Design the enclosure for a pump's 115 V wiring, mounted on its aluminium motor housing. Zero is the top of three housing bosses; x follows the shaft to its tail, y the pipe to the outlet, z points outward. Sizes in mm.

- Bosses, tapped M4: (-12, -23.5), (25.5, -23.5), (-2, 23.5). Rails at y = ±33.5, z = -5 give further support.
- Earth boss: 9 across, at (25.5, 23.5), rising to z = 4.
- Motor leads: metal-edged window, 10 × 16, at (25.5, 0), z = -1.6, under a gasket.
- Conduit: 1/2-14 NPT fittings, straight thread, entering from -y at x = -18.5, z = 11. It must not reach the wires.
- Capacitor: 24 × 57, on 1 mm tape, top at most z = 19.2.
- Terminal holder: stands on a flat floor, stepped to pass the conduit: x -19 to 19 for y -17 to 8, x -5.2 to 19 for y -43.5 to -17. Its ears, under the screws at y = -23.5, cover x -19 to -5, y -30.3 to -17, and x 18 to 33, y -36.5 to -10.5.
- Lid: seats at z = 19 on a rim spanning x ±37, y -47 to 64; 2.9 mm screws at (-32.5, -41.5), (32.5, 59.5). A round notch, 25.4 across on the conduit's axis, runs from its near edge to y = -30.3 and leaves room for a hub that stands above the rim.
- Keep clear: 10 mm key paths along x at y = ±39.5, z = -12.5.
- Housing reaches about 110 °C. The enclosure must not feed a fire.
- Yearly need: 100,000.

Live wiring above a 110 °C motor calls for an insulating, flame-retardant plastic that stays stiff when hot. I injection mould the box in PA6-GF30 V0, with 2 mm walls and 1° draft.

The capacitor and its tape stand 25 mm high, but floor to rim is only 17 mm. A trough along the far wall therefore drops to z = -7.8. Its round underside still clears the key path by about 2 mm.

The floor rests on the bosses, and two 5 mm skirts reach the rails, so wrenching on the conduit does not fall on the screws alone. A slide forms the conduit hub, which is then tapped 12 mm deep: 12 / 1.814 = 6.6 turns. The hub is 25 mm across, leaving 1.85 mm outside the thread. A 17 mm throat stops the conduit.

A sleeve hangs 3 mm below the floor, 1.4 mm into the lead window, and keeps the wires off its upper edge. The earth boss rises through a 10.4 mm hole. The lid's screw bosses are cored from below to avoid thick plastic.

The model, in CadQuery:

```python
"""Terminal box."""

from math import radians, sqrt, tan
import cadquery as cq

RAIL_IN = 31
RAIL_TOP = 47
BOX_Z = 52
BOX_L = 74
BOX_NEAR = -47
BOX_FAR = 64
BOX_H = 19
BOX_WALL = 2
BOX_ROUND = 1
SKIRT_ROOT = 0.6
CAP_D = 24
CAP_AT = (-28.5, 49.7, 7.2)
TAPE_T = 1
HUB_X, HUB_Z, CONDUIT_HUB_D, HUB_L, HUB_PROUD = -18.5, 11, 25, 17, 0.8
NPT_D = 21.3
NPT_CORE = 19
NPT_L = 12
THROAT_D, THROAT_AT = 17, 15  # stops the conduit
FLUTES = [(-36.9, -41.5, 17), (-35.5, -45.5, 17), (-31.3, -46.9, 6.5)]  # on the corner beside the hub: x, y, height
LID_SCREWS = [(-32.5, -41.5), (32.5, 59.5)]
WINDOW_X = 25.5
WINDOW = (10, 16)
SLEEVE_DROP = 3
BOSS_Y = 23.5
BOSS_D = 9
BOX_SCREWS, EARTH = [(-12, -BOSS_Y), (WINDOW_X, -BOSS_Y), (-2, BOSS_Y)], (WINDOW_X, BOSS_Y)


def cone(x, y, z, bottom_r, top_r, height):
    """An upright cone that stands on (x, y, z)."""
    return cq.Workplane(obj=cq.Solid.makeCone(bottom_r, top_r, height, cq.Vector(x, y, z)))


def rounded(width, height, radius):
    """A rectangle with round corners."""
    return cq.Sketch().rect(width, height).vertices().fillet(radius)


def box_plan(inset):
    """The rim of the terminal box and of its lid."""
    x, near, far, tight = BOX_L / 2 - inset, BOX_NEAR + inset, BOX_FAR - inset, max(3 - inset, BOX_ROUND + 0.6)
    wide = 5 - inset
    return (
        cq.Workplane("XY", origin=(0, 0, BOX_H))
        .moveTo(-x + wide, near)
        .lineTo(x - tight, near)
        .tangentArcPoint((tight, tight))
        .lineTo(x, far - wide)
        .tangentArcPoint((-wide, wide))
        .lineTo(-x + tight, far)
        .tangentArcPoint((-tight, -tight))
        .lineTo(-x, near + wide)
        .tangentArcPoint((wide, -wide))
        .close()
    )


def box_tray(inset):
    """The tray with its trough for the capacitor: its outside, or with the wall as inset the room in it."""
    trough = BOX_FAR + 0.1 - CAP_AT[1]
    trough_r = trough - inset - 0.1
    bottom = CAP_AT[2] - CAP_D / 2 - TAPE_T - BOX_WALL + inset
    # the bend from the floor into the trough, from its centre to that of the trough
    bend_r = BOX_ROUND + inset
    rise = bottom + trough_r - inset + bend_r
    run = sqrt((trough_r + bend_r) ** 2 - rise**2)
    share = bend_r / (trough_r + bend_r)
    section = (
        cq.Workplane("YZ")
        .moveTo(BOX_NEAR - 1, inset)
        .lineTo(CAP_AT[1] - 0.1 - run, inset)
        .tangentArcPoint((share * run, share * rise - bend_r))
        .tangentArcPoint((CAP_AT[1] - 0.1, bottom), relative=False)
        .lineTo(CAP_AT[1] + 0.1, bottom)
        .tangentArcPoint((trough_r, trough_r))
        .lineTo(CAP_AT[1] + 0.1 + trough_r, BOX_H + 1)
        .lineTo(BOX_NEAR - 1, BOX_H + 1)
        .close()
        .extrude(BOX_L, both=True)
    )
    return box_plan(inset).extrude(-BOX_H - 10, taper=1).intersect(section)


HUB_PLANE = cq.Plane(origin=(HUB_X, BOX_NEAR - HUB_PROUD, HUB_Z), xDir=(1, 0, 0), normal=(0, 1, 0))


def hub_bore():
    """The way through the conduit hub."""
    return (
        cq.Workplane("XY", origin=HUB_PLANE.origin.toTuple())
        .polyline([
            (0, 0),
            (NPT_D / 2, 0),
            (NPT_D / 2, NPT_L),
            (NPT_CORE / 2, NPT_L),
            (NPT_CORE / 2, THROAT_AT),
            (THROAT_D / 2, THROAT_AT + 0.75),
            (THROAT_D / 2 - 0.05, HUB_L + 1),
            (0, HUB_L + 1),
        ])
        .close()
        .revolve(360, (0, 0, 0), (0, 1, 0))
    )


def box_moulding():
    hub_r, hub_end = CONDUIT_HUB_D / 2, BOX_NEAR - HUB_PROUD + HUB_L
    room = box_tray(BOX_WALL).faces("<Y").edges("<Z").fillet(BOX_ROUND)  # runs on all round the bottom
    box = box_tray(0).cut(room)

    # skirts that stand on the rails
    skirts = (
        cq.Workplane("XY")
        .pushPoints([(-2, RAIL_IN + 2.5), (-2, -RAIL_IN - 2.5)])
        .rect(BOX_L - 6, 1.6)
        .extrude(RAIL_TOP - BOX_Z, taper=1)
    )
    roots = cq.selectors.BoxSelector(
        (-BOX_L / 2 + 0.9, -RAIL_IN - 3.4, -0.1), (BOX_L / 2 - 4.9, RAIL_IN + 3.4, 0.1), boundingbox=True
    )
    box = box.union(skirts).edges(roots).fillet(SKIRT_ROOT)

    # saddle of the conduit hub
    spread = 2 * (HUB_Z - 1) * tan(radians(1))
    saddle = (
        cq.Workplane("XY", origin=(HUB_X, hub_end - (HUB_L - 2) / 2, 1))
        .rect(CONDUIT_HUB_D + 0.2 + spread, HUB_L - 2 + spread)
        .extrude(HUB_Z - 1, taper=1)
    )
    box = box.union(saddle)

    mid_wall = box_tray(BOX_WALL / 2)
    for x, y in LID_SCREWS:
        box = box.union(cone(x, y, -6, 3.6, 3.2, BOX_H + 6).intersect(mid_wall))

    # cored out beside the hub
    core = (
        cq.Workplane("XY", origin=(HUB_X, -RAIL_IN - 3.5 - HUB_L / 2, -SKIRT_ROOT))
        .rect(CONDUIT_HUB_D - 3.4, HUB_L)
        .extrude(6 + SKIRT_ROOT, taper=1)
    )
    box = box.cut(core)

    beyond = (
        cq.Workplane(cq.Plane(origin=(HUB_X, hub_end, HUB_Z), xDir=(1, 0, 0), normal=(0, 1, tan(radians(1)))))
        .rect(2 * CONDUIT_HUB_D, 2 * CONDUIT_HUB_D)
        .extrude(5)
    )
    hub = cq.Workplane(HUB_PLANE).circle(hub_r).extrude(HUB_L + 1).cut(beyond)
    box = box.union(hub).cut(hub_bore())

    box = box.cut(cq.Workplane("XY", origin=(0, 0, BOX_H)).pushPoints(LID_SCREWS).circle(1.15).extrude(-9))
    for x, y in LID_SCREWS:
        box = box.cut(cone(x, y, -8, 1.9, 1.6, 16.5))
    for x, y, height in FLUTES:
        box = box.cut(cone(x, y, -1, 1.1, 0.8, height + 1))

    # sleeve that leads the wires through the metal
    sleeve = (
        cq.Workplane("XY", origin=(WINDOW_X, 0, 0))
        .placeSketch(rounded(WINDOW[0] - 0.8, WINDOW[1] - 0.8, 2))
        .extrude(-SLEEVE_DROP, taper=1)
    )
    window = (
        cq.Workplane("XY", origin=(WINDOW_X, 0, BOX_WALL))
        .placeSketch(rounded(WINDOW[0] - 3, WINDOW[1] - 3, 1))
        .extrude(-BOX_WALL - SLEEVE_DROP, taper=1)
    )
    floor = cq.Workplane("XY", origin=(0, 0, BOX_WALL))
    screws = floor.pushPoints(BOX_SCREWS).circle(2.25).extrude(-BOX_WALL - SLEEVE_DROP, taper=1)
    earth = floor.pushPoints([EARTH]).circle(BOSS_D / 2 + 0.7).extrude(-BOX_WALL - SLEEVE_DROP, taper=1)
    return box.union(sleeve).cut(window).cut(screws).cut(earth)


result = box_moulding()
```
